Everything in the robot stands on this part, 85 kg laden. Datum: midway between the drive wheels, x across, y rearwards. The base cover's inside is 505 by 518 with 77 mm corners, and its sides bulge to 529 at the axle.

Openings needed:
- Drive wheels, 140 by 45, at x ±207; their 16 mm axles, which reach in to x ±135, with 25 by 50 caps at x ±160; their brakes, 84 across, from x ±173 outward. All leave downward.
- Casters at x ±160, y ±178, sweeping a 54 mm radius.

Screws from below:
- M8: (±112, -52), (±205, 92)
- M5: (±130.25 and ±160.75, -105 and -55), (±30, -208)
- M4: (±85, -95 and 115), (±241, 0), (-91 and -69, 230)

Threads needed:
- M5: ±77, ±14 about each rear caster
- M4: (±57, ±247.8), (±172, ±243.4), (±160, 40), (±24, 165), (±25, 144 and -124)

Cooling air enters near y 200. Weight is welcome here, since the robot is top-heavy. 2,000 a year.

A flat plate does it: 5 mm mild steel, laser cut, tapped and powder coated, with no bends. The thickness gives an M5 thread six turns, so the rear caster brackets and covers need no loose nuts. At about 7 kg it is also ballast in the lowest place.

It measures 498 by 511 with 73 mm corners, about 4 inside the cover at the corners, front and back. The caster holes are 122 across, which leaves 7 mm round the swept circle. Each wheel opening is 54 by 144, so a whole wheel passes down through it, and a 60 by 52 opening beside it lets the axle and its cap out. A further slot there clears the motor's brake.

Outside each wheel only a 15 mm strip remains, which still leaves 4 mm of metal beside the holes at x ±241. Seven slots, 6 by 50, let in air at the rear.

The eight M5 holes at x ±130.25 and ±160.75 are 6 across. At 5.2, like those for the M4 screws, they would have 0.2 mm of play; powder coat, 0.06 to 0.1 thick on the hole's wall, takes 0.12 to 0.2 of that, so the screws would bind. At 6, at least 0.8 is left.

The model, in CadQuery:

```python
"""Bottom plate."""

from math import asin, cos, radians, sin, sqrt
import cadquery as cq

SIDES = (-1, 1)
CORNERS = ((-1, -1), (1, -1), (-1, 1), (1, 1))
CLEAR = {2: 2.4, 3: 3.4, 4: 4.5, 5: 5.5, 6: 6.6, 8: 9, 10: 11}
PLATE_HOLE = 5.2
CORNER_X, CORNER_Y = 176, 177
FACE_CROWN = 2920
BASE_R = 80
RIM_X = (-172, -57, 57, 172)
RIM_INSET = 14
MAIN_AT = (-80, 66)
MAIN_SCREWS = [(-11, 230), (11, 230)]
PLATE_T = 5
WHEEL_X, WHEEL_D, WHEEL_W = 207, 140, 45  # 5.5 inch hub motor
BRAKE_D = 84
ROCKER = (25, 40)
PIVOT_SLEEVE = (12, 8.2, ROCKER[0] + 2.5)
SHOCK_Y = -55
STANCHION_T = 3
STANCHION_SCREW = (16, 50)
DROOP_STOP = (40, 8)
CASTER_X = 160
CASTER_Y = 178
CASTER_D = 64
CASTER_TRAIL = 22
CASTER_SCREWS = [(sx * 77, sy * 14) for sx, sy in CORNERS]
POSTS = [(sx * x, y) for x, y in ((112, -52), (205, 92)) for sx in SIDES]
STANCHION_X = (CASTER_X - PIVOT_SLEEVE[2] / 2, CASTER_X + PIVOT_SLEEVE[2] / 2 + STANCHION_T)
BATTERY_Y = 10
WALL_SCREW_X = 85
WALL_SCREW_Y = (-105, 105)
STOP_SCREWS = [(-25, 134), (25, 134)]
STRIP_SCREW_X = 241
STAND_SCREWS = [(-30, -208), (30, -208)]
FUSE_AT = (0, 165)
FUSE_SCREWS = [(-24, 0), (24, 0)]


def rounded(w, h, r, x):
    """A pair of blocks with round corners, one on each side at x."""
    return (
        cq.Workplane("XY")
        .pushPoints([(sx * x, 0) for sx in SIDES])
        .box(w, h, PLATE_T, centered=(True, True, False))
        .edges("|Z")
        .fillet(r)
    )


def skin_y(x, r):
    """How far the outline with corner radius r lies from the axle at x."""
    if abs(x) > CORNER_X * (1 + r / FACE_CROWN):
        return CORNER_Y + sqrt(r**2 - (abs(x) - CORNER_X) ** 2)
    return CORNER_Y - sqrt(FACE_CROWN**2 - CORNER_X**2) + sqrt((FACE_CROWN + r) ** 2 - x**2)


def plan(r):
    """The outline: crowned faces, round corners, and straight sides."""
    a = asin(CORNER_X / FACE_CROWN)
    arc = [(CORNER_X + r * sin(t), CORNER_Y + r * cos(t)) for t in (a, radians(45), radians(90))]
    outline = cq.Workplane("XY").moveTo(-arc[2][0], arc[2][1])
    for k in SIDES:
        near, far = [(k * x, k * y) for x, y in arc], [(-k * x, k * y) for x, y in arc]
        outline = (
            outline.lineTo(*near[2])
            .threePointArc(near[1], near[0])
            .threePointArc((0, k * skin_y(0, r)), far[0])
            .threePointArc(far[1], far[2])
        )
    return outline.close()


def rim_screws(end):
    return [(x, end * (skin_y(x, BASE_R) - RIM_INSET)) for x in RIM_X]


def about(centre, points):
    return [(centre[0] + u, centre[1] + v) for u, v in points]


CASTERS = [(sx * CASTER_X, sy * CASTER_Y) for sx, sy in CORNERS]
WALL_SCREWS = [(sx * WALL_SCREW_X, BATTERY_Y + y) for sx in SIDES for y in WALL_SCREW_Y]
BATTERY_STOP_SCREWS = [(x, BATTERY_Y + k * y) for k in SIDES for x, y in STOP_SCREWS]
STRIP_SCREWS = [(sx * STRIP_SCREW_X, 0) for sx in SIDES]
FOOT_HOLES = [(-STANCHION_SCREW[0], SHOCK_Y - k * STANCHION_SCREW[1]) for k in (1, 0)]
STANCHION_FEET = [(sx * (x + u), y) for sx in SIDES for x in STANCHION_X for u, y in FOOT_HOLES]

plate = (
    plan(BASE_R - 7)
    .extrude(PLATE_T)
    # a hub motor and its axle cap come out downward
    .cut(rounded(WHEEL_W + 9, WHEEL_D + 4, 6, WHEEL_X))
    .cut(rounded(60, 52, 6, CASTER_X))
    .cut(rounded(30, BRAKE_D + 8, 4, WHEEL_X - WHEEL_W / 2))
)

# air inlet
inlet = (
    cq.Workplane("XY")
    .pushPoints([(16 * k, 200) for k in range(-3, 4)])
    .slot2D(50, 6, 90)
    .extrude(PLATE_T)
)
plate = plate.cut(inlet)

for points, d in (
    (CASTERS, 2 * CASTER_TRAIL + CASTER_D + 14),
    (POSTS, CLEAR[8]),
    (STAND_SCREWS, CLEAR[5]),
    (STANCHION_FEET, 6),  # M5, with room for the powder coat
    (WALL_SCREWS + STRIP_SCREWS + about((MAIN_AT[0], 0), MAIN_SCREWS), PLATE_HOLE),
    ([v for c in CASTERS[2:] for v in about(c, CASTER_SCREWS)], 5),
    (rim_screws(-1) + rim_screws(1) + BATTERY_STOP_SCREWS + about(FUSE_AT, FUSE_SCREWS), 4),
    ([(sx * CASTER_X, DROOP_STOP[0]) for sx in SIDES], 4),
):
    plate = plate.cut(cq.Workplane("XY").pushPoints(points).circle(d / 2).extrude(PLATE_T))

result = plate
```
